Two columns carry the bridge of a benchtop dispensing robot, 530 mm apart. Datum: the column's foot (z = 0) and the middle of its depth (y = 0, forward positive).

- Foot: bolts to a side bar with M8 threads at y = ±36, z = 30 and 88, and two 6 mm pins at (-20, 90) and (20, 12).
- Beam end: M6 threads at y = -10 and 6, z = 343.5 and 420.5; 5 mm pins at y = 16 on the same heights.
- The head accelerates sideways with 35 N. The bridge may sway 0.03 mm at most.
- Cable ways: about 30 x 45 mm at (-3, 55) and 20 x 30 mm at (-30, 341).
- A belt's M4 jack screw passes at (10, 382); a buffer with an M4 stud sits at (38.5, 366). On one side a home sensor's 3 mm lead passes at (8, 400).
- A sheet cover 100 mm deep outside wraps the column and is screwed to its front and rear edges with M4: in front at z = 129, 331, 355.5, 427.5 and 440.5, behind at 129 and 310. The upper four in front also hold the strips that close the beam's front.
- 600 a year, and the shop would like a single version for left and right.

Sideways sway settles the thickness. A plate 97.6 mm deep and 15 mm thick has 27,450 mm⁴ that way. With both ends held square, the pair sways 35 x 294³ / (24 x 69,000 x 27,450) = 0.02 mm. At 10 mm it would be 0.07 mm, over the limit.

That only holds if the beam keeps the top square, so the beam's bolts sit 77 mm apart in height. At each joint one pin has a round hole and the other a slot pointing at it, so the pins' distance need not be held closely.

The plate is 446 mm tall, milled from 6061-T6. Its depth leaves room for a 1.2 mm cover within 100 mm. M4 threads in both edges hold that cover.

Every hole in the broad faces goes right through. The same column therefore serves left and right; the holes for the jack screw and the sensor's lead simply stay unused on one side. The cable ways have rounded corners of 8 and 5.5 mm. Powder coat matches the covers, with threads and fits masked. Both broad faces are masked at the foot and the beam too, since coat clamped there would creep and slacken the screws.

The model, in build123d:

```python
"""Column."""

from itertools import product as combinations
from build123d import *

UP = Vector(0, 0, 1)
RIGHT = Vector(1, 0, 0)
FRONT, REAR = Vector(0, 1, 0), Vector(0, -1, 0)


def both(size, about=0):
    return about - size, about + size


def grid(xs, ys, zs):
    """Every point with one of these x, y and z."""
    return [Vector(p) for p in combinations(*(v if isinstance(v, (tuple, list, range)) else [v] for v in (xs, ys, zs)))]


PITCH = {3: 0.5, 4: 0.7, 5: 0.8, 6: 1.0, 8: 1.25}
TAP_DRILL = {3: 2.5, 4: 3.3, 5: 4.2, 6: 5.0, 8: 6.8}
CLEAR = {3: 3.4, 4: 4.5, 5: 5.5, 6: 6.6, 8: 9.0}
LEAD_IN = 0.5
PIN_SLOT_ROOM, PIN_SLOT_PLAY = 0.02, 1  # the slot for the second dowel of a pair: across, and along
COVER_T = 1.2
FLOOR_Z = 50
CARRIAGE_LIFT = 28
SLIDER_T = 8
SENSOR_SIDE = 19
BRIDGE_Y = 28
BRIDGE_D = 100
BRIDGE_MID = BRIDGE_Y + BRIDGE_D / 2
BEAM_Y = 84
BEAM_Z = 432
COLUMN_T = 15
COLUMN_TOP = 496
COLUMN_SCREW_Z = (179, 360)
LOW_STRIP_SCREW, WIDE_BAND_SCREWS, TOP_STRIP_SCREW = -51, (-26.5, 45.5), 58.5  # from the beam's middle
FRONT_COVER_SCREW_Z = tuple(BEAM_Z + z for z in (LOW_STRIP_SCREW, *WIDE_BAND_SCREWS, TOP_STRIP_SCREW))
COLUMN_BOLTS, COLUMN_DOWELS = grid(0, (42, 114), (80, 138)), [Vector(0, 58, 140), Vector(0, 98, 62)]
DUCT_Y = 75
DUCT_Z = (82, 128)
BEAM_BOLTS, BEAM_DOWELS = grid(0, (-16, 0), both(38.5)), grid(0, 10, both(38.5))
CARRIAGE_T = 9
X_BUFFER_Y = BEAM_Y + CARRIAGE_LIFT + CARRIAGE_T / 2
X_BUFFER_Z = BEAM_Z - 16
X_CHAIN_Y = 47.5
SECTION = {"x": Plane.YZ, "y": Plane.XZ, "z": Plane.XY}


def ends(size):
    """A size is a (from, to) pair, or a width about zero."""
    return tuple(sorted(size)) if isinstance(size, tuple) else both(size / 2)


def facing(points, way):
    return [Location(Plane(origin=p, z_dir=way)) for p in points]


def prism(corners, axis, span, mode=Mode.ADD):
    """An outline (u, v) or (u, v, corner radius), extruded along an axis."""
    low, high = ends(span)
    with BuildSketch(mode=Mode.PRIVATE) as outline:
        Polygon(*[c[:2] for c in corners], align=None)
        for u, v, radius in (c for c in corners if len(c) == 3 and c[2]):
            fillet(outline.vertices().sort_by_distance((u, v, 0))[0], radius)
    way = {"x": RIGHT, "y": FRONT, "z": UP}[axis]
    extrude(Pos(way * low) * (SECTION[axis] * outline.sketch), amount=high - low, dir=way, mode=mode)


def block(x, y, z, r=0, axis="z", mode=Mode.ADD):
    """A box, with its edges along one axis rounded."""
    sizes = {"x": x, "y": y, "z": z}
    span = sizes.pop(axis)
    (u0, u1), (v0, v1) = map(ends, sizes.values())
    prism([(u0, v0, r), (u1, v0, r), (u1, v1, r), (u0, v1, r)], axis, span, mode)


def pocket(x, y, z, r=0, axis="z"):
    block(x, y, z, r, axis, Mode.SUBTRACT)


def turned(profile, points=((0, 0, 0),), way=UP, mode=Mode.ADD):
    """A profile of (diameter, height), revolved at each point."""
    with BuildPart(mode=Mode.PRIVATE) as round_part:
        with BuildSketch(Plane.XZ):
            Polygon(*[(d / 2, z) for d, z in profile], align=None)
        revolve(axis=Axis.Z)
    with Locations(*facing(points, way)):
        add(round_part.part, mode=mode)


def boss(points, way, d, length, mode=Mode.ADD):
    with Locations(*facing(points, way)):
        Cylinder(d / 2, length, align=(Align.CENTER, Align.CENTER, Align.MIN), mode=mode)


def drill(points, way, d, depth):
    """Holes into the face that looks that way."""
    boss(points, -way, d, depth, Mode.SUBTRACT)


def tap(points, way, m, depth):
    """Blind threads, drilled three pitches deeper."""
    core, floor = TAP_DRILL[m], depth + 3 * PITCH[m]
    turned([(0, 0), (m, 0), (m, -depth), (core, -depth), (core, -floor), (0, -floor - 0.3 * core)], points, way, Mode.SUBTRACT)


def seat(points, way, d, depth):
    """Reamed or bored holes with a lead-in."""
    turned([(0, 0), (d + 2 * LEAD_IN, 0), (d, -LEAD_IN), (d, -depth), (0, -depth)], points, way, Mode.SUBTRACT)


def slot(points, way, along, d, play, depth):
    with BuildSketch(*[Plane(origin=p, x_dir=along, z_dir=way) for p in points], mode=Mode.PRIVATE) as slots:
        SlotCenterToCenter(play, d)
    extrude(slots.sketch, amount=depth, dir=-way, mode=Mode.SUBTRACT)


def dowel_pair(points, way, d, depth, slot_depth=None, play=PIN_SLOT_PLAY):
    """A reamed hole for the first dowel. The second lies in a slot that points at it, and so takes up the scatter of their distance."""
    first, second = points
    seat([first], way, d, depth)
    slot([second], way, (second - first).normalized(), d + PIN_SLOT_ROOM, play, slot_depth or depth)


def shifted(points, *by):
    return [p + Vector(*by) for p in points]


face, origin = COLUMN_T / 2, Vector(0, BRIDGE_MID, FLOOR_Z)
on_face = lambda points: shifted(points, Vector(face, 0, 0) - origin)
at_beam = lambda points: on_face(shifted(points, 0, BEAM_Y, BEAM_Z))
edge = BRIDGE_D / 2 - COVER_T
with BuildPart() as part:
    block(COLUMN_T, 2 * edge, (0, COLUMN_TOP - FLOOR_Z))
    tap(grid(0, -edge, [z - FLOOR_Z for z in COLUMN_SCREW_Z]), REAR, 4, 9)
    # The front edge's threads, then all holes through the broad faces
    tap(grid(0, edge, [z - FLOOR_Z for z in COLUMN_SCREW_Z[:1] + FRONT_COVER_SCREW_Z]), FRONT, 4, 7)
    drill(on_face(COLUMN_BOLTS), RIGHT, CLEAR[8], COLUMN_T)
    dowel_pair(on_face(COLUMN_DOWELS), RIGHT, 6, COLUMN_T)
    drill(at_beam(BEAM_BOLTS), RIGHT, CLEAR[6], COLUMN_T)
    dowel_pair(at_beam(BEAM_DOWELS), RIGHT, 5, COLUMN_T)
    drill(at_beam(grid(0, SLIDER_T / 2, 0)), RIGHT, CLEAR[4], COLUMN_T)
    drill(at_beam(grid(0, 2, SENSOR_SIDE - 1)), RIGHT, 9, COLUMN_T)
    drill(on_face(grid(0, X_BUFFER_Y, X_BUFFER_Z)), RIGHT, 4, COLUMN_T)
    pocket(COLUMN_T, both(16, DUCT_Y - BRIDGE_MID), tuple(z - FLOOR_Z for z in DUCT_Z), 8, "x")
    pocket(COLUMN_T, both(11.5, X_CHAIN_Y - BRIDGE_MID), (374 - FLOOR_Z, 408 - FLOOR_Z), 5.5, "x")

result = part.part
```
